- The middle length of a robot's forearm, bonded between two end pieces.
- Datum: the face of its large end.
- Large end: a spigot 111.85 mm across and 25 mm long enters it; the neighbour is 122 mm across outside.
- Small end, at 405.4 mm: a spigot 95.85 mm across and 25 mm long; the neighbour is 102 mm across.
- The outside runs flush into both neighbours.
- Each spigot has three 4 mm pins, 12.5 mm in from the tube's end, at −60°, 0° and 60°.
- Two webbing straps hold a hose pack to the outside. Thin cables run inside.
- Bending: up to 433 N m. Low weight matters, as it hangs far out on the arm.
- 40 a year.

Weight far out on an arm costs torque, so the tube is aluminium 6061-T6, turned from thick tube. A drawn tapered tube would need its own tooling for 40 pieces.

The outside stays at 122 mm for 10 mm, then tapers evenly to 102 mm. The ends are bored to 112 and 96 mm, which leaves 0.15 mm on the diameter for epoxy. Three 4.02 mm holes at each end take the pins that clock and back the bond.

From the large end the bore is opened for 148 mm, to a wall that thins from 5 to about 3.5 mm. Beyond that it keeps the 95 mm bore, where the wall falls from nearly 10 mm to 4 mm. Some weight stays there, in exchange for less deep boring.

Even the 3 mm wall at the small end would see only 433,000 / 22,400 = 19 MPa under the full moment.

The part in FreeCAD (millimetres):

```python
"""Forearm tube."""

import math
import FreeCAD as App
import Part
from FreeCAD import Vector

PIN_PLAY = 0.02
EDGE = 0.5

MEDIUM_BRANCH = 100  # joint axis to the branch's face
SMALL_D = 102  # housing
SMALL_BRANCH = 65.3
FOREARM = 728.7
KNEE = MEDIUM_BRANCH  # both legs of the forearm's knee
FORE_SPAN = FOREARM - KNEE - SMALL_BRANCH
FORE_FLARE = 150
FORE_END = 8
LAP = 25
FORE_D = 122
FORE_SEAT = 112
FORE_BORE = 96
LAP_PIN_D, LAP_PIN_ANGLES = 4, (-60, 0, 60)  # they clock each bonded lap and back its epoxy
Z = Vector(0, 0, 1)


def lap_holes(d, z, wall, fit):
    """The pins' holes in a lap, from the diameter d."""
    holes = []
    for angle in LAP_PIN_ANGLES:
        a = math.radians(angle)
        way = Vector(math.cos(a), math.sin(a), 0)
        holes.append(Part.makeCylinder((LAP_PIN_D + fit) / 2, wall + 2, way * (d / 2 + 0.5) + Z * z, -way))
    return holes


FORE_TUBE_L = FORE_SPAN - FORE_FLARE - FORE_END

# diameter and z
outline = [
    (FORE_D, 0),
    (FORE_D, 10),
    (SMALL_D, FORE_TUBE_L),
    (FORE_BORE + 2 * EDGE, FORE_TUBE_L),
    (FORE_BORE, FORE_TUBE_L - EDGE),
    (FORE_BORE, FORE_TUBE_L - LAP - 1),
    (FORE_BORE - 1, FORE_TUBE_L - LAP - 2),
    (FORE_BORE - 1, 155),
    (FORE_SEAT - 4, 148),
    (FORE_SEAT, 70),
    (FORE_SEAT, EDGE),
    (FORE_SEAT + 2 * EDGE, 0),
]
points = [Vector(d / 2, 0, z) for d, z in outline]
half_section = Part.Face(Part.makePolygon(points + points[:1]))
piece = half_section.revolve(Vector(0, 0, 0), Z, 360)

holes = lap_holes(FORE_D, LAP / 2, 5, PIN_PLAY) + lap_holes(SMALL_D + 1, FORE_TUBE_L - LAP / 2, 3.5, PIN_PLAY)

result = piece.cut(holes)
Part.show(result)
```
